- Axle for a needle roller that guides a valve's carrier or backs up its cam.
- Datum: the face that the axle stands on.
- Roller: 26 mm outside, 12 mm wide, running on a 16 mm race; it works in a track, 1 to 14 mm from the datum for the two in guide rails and 1 to 13 mm for the six in cams.
- Mounts: 10 mm bores, threaded M10 × 1 in their inner part; six go through carrier arms 23 mm thick, two are 24.5 mm deep in cylinder walls.
- A wall faces the axle's free end 14 mm from the datum; fitting is from that end, before the wall is in place.
- Load: up to 6.0 kN across the axle at the roller's middle.
- Greased, in air, up to 60 °C.
- 4,000 a year.

At this size a standard stud cam follower does the job, so I buy it; its static rating of 11 kN covers the 6.0 kN.

The race is 16 mm in diameter and 13.2 mm long. That leaves 0.6 mm on each side of the roller and 0.8 mm to the facing wall. The roller's middle is then 6.6 mm from the mounting face, and the 10 mm stud sees 6.0 kN × 6.6 mm, about 400 MPa in bending. That calls for heat-treated bearing steel, turned and ground.

The stud is 23 mm long, so it ends flush in the carrier's arm and fits the deeper hole in the cylinder. Its first 11 mm are plain and sit in the bore, which keeps the thread out of the bending. The M10 × 1 thread fills the other 12 mm. A 5 mm hexagon socket in the free end allows fitting from the roller's side.

The part in CadQuery (millimetres):

```python
"""Roller stud."""

import math

import cadquery as cq

ROLLER_W = 12
ROLLER_GAP = 0.6
RACE_D = 16
STUD_D = 10
STUD_L = 23


def hexagon(flats, z, height):
    return (
        cq.Workplane("XY")
        .workplane(offset=z)
        .polygon(6, flats / math.cos(math.pi / 6))
        .extrude(height)
    )


stud = (
    cq.Workplane("XY")
    .circle(RACE_D / 2)
    .extrude(ROLLER_W + 2 * ROLLER_GAP)
    .union(cq.Workplane("XY").circle(STUD_D / 2).extrude(-STUD_L))
    .cut(hexagon(5, ROLLER_W - 4, 6))
)

result = stud
```
